- Joins a 240 mm² copper conductor to a bolted contact at right angles to the cable.
- Datum: centre of the bolt hole, on the cable's axis.
- An M16 stud passes through with play.
- Front face: bears on a copper ring, 18.1 mm inside and 32.9 mm outside diameter. Rear face: a 30 mm washer.
- Conductor: enters from below and is crimped on site in a barrel with its bore to DIN 46235, 21.5 mm. The barrel's mouth is 102 mm below the datum, where a rubber sleeve begins.
- Room: a chamber 45 mm wide, with a round top of 22.5 mm radius about the datum, and at most 11 mm for the palm's thickness. From 30 mm below the datum it widens, reaching a 58 mm bore at 46 mm.
- 630 A continuous, 33 kA for 1 s, 17 kN clamping force.
- 10,000 a year.

One piece of copper tube can form both barrel and palm, so there is no joint in the current path. The tube is 28.575 mm across with a 3.5 mm wall, which gives a 21.6 mm bore and 276 mm² of copper: 630/276 = 2.3 A/mm².

Pressed flat, it makes a palm two walls thick, 7 mm, and as wide as half the bore's girth plus two walls: 33.9 + 7 = 40.9 mm. The tube has no copper for more: a palm 42.9 mm wide, half the girth at mid-wall plus one wall, would take 290 mm², 14 mm² more than there is. The palm is about 2 mm clear of the chamber on each side and still covers the contact ring. The top corners are trimmed to a 22 mm radius to follow the chamber's round end.

The change from round to flat takes 34.3 mm, 1.2 tube diameters, so the copper is not folded sharply. Below it, 45.7 mm of straight barrel is left for crimping. Outside, the barrel is 28.6 mm and not the 29 mm of DIN 46235, so the lug's instructions must name a die proved on this barrel.

The 17 mm hole gives the stud 0.5 mm of play all round. On the 594 mm² contact ring, 17 kN makes 29 MPa. Tin keeps the contact faces from oxidising.

The model, in build123d:

```python
"""Cable lug."""

from math import pi
from build123d import *

LUG_D, LUG_WALL, LUG_HOLE_D = 28.575, 3.5, 17
PALM_Z, PALM_END_R, LUG_Z = -22, 22, -102
PALM_T = 2 * LUG_WALL
PALM_W = pi * (LUG_D - PALM_T) / 2 + PALM_T  # half the bore's girth and two walls: all that the tube has copper for
BARREL_Z = PALM_Z - 1.2 * LUG_D
ON_BASE = (Align.CENTER, Align.CENTER, Align.MIN)

with BuildPart() as lug:
    with BuildSketch(Plane.XY.offset(BARREL_Z)):
        Circle(LUG_D / 2)
    with BuildSketch(Plane.XY.offset(PALM_Z)):
        SlotOverall(PALM_W, PALM_T, rotation=90)
    loft()
    extrude(lug.faces().sort_by(Axis.Z)[-1], PALM_W / 2 - PALM_Z)
    extrude(lug.faces().sort_by(Axis.Z)[0], BARREL_Z - LUG_Z)
    with Locations((0, 0, LUG_Z)):
        Cylinder(LUG_D / 2 - LUG_WALL, BARREL_Z - LUG_Z, align=ON_BASE, mode=Mode.SUBTRACT)
    with BuildSketch(Plane.XY.offset(BARREL_Z).rotated((0, 0, 90))):
        Circle(LUG_D / 2 - LUG_WALL)
    with BuildSketch(Plane.XY.offset(PALM_Z)):  # here the bore is pressed shut
        SlotOverall(PALM_W - PALM_T, 0.1, rotation=90)
    loft(mode=Mode.SUBTRACT)
    with BuildSketch(Plane.YZ):
        Rectangle(2 * PALM_W, PALM_W, align=(Align.CENTER, Align.MIN))
        Circle(PALM_END_R, mode=Mode.SUBTRACT)
        Circle(LUG_HOLE_D / 2)
    extrude(amount=PALM_T, both=True, mode=Mode.SUBTRACT)

result = lug.part
```
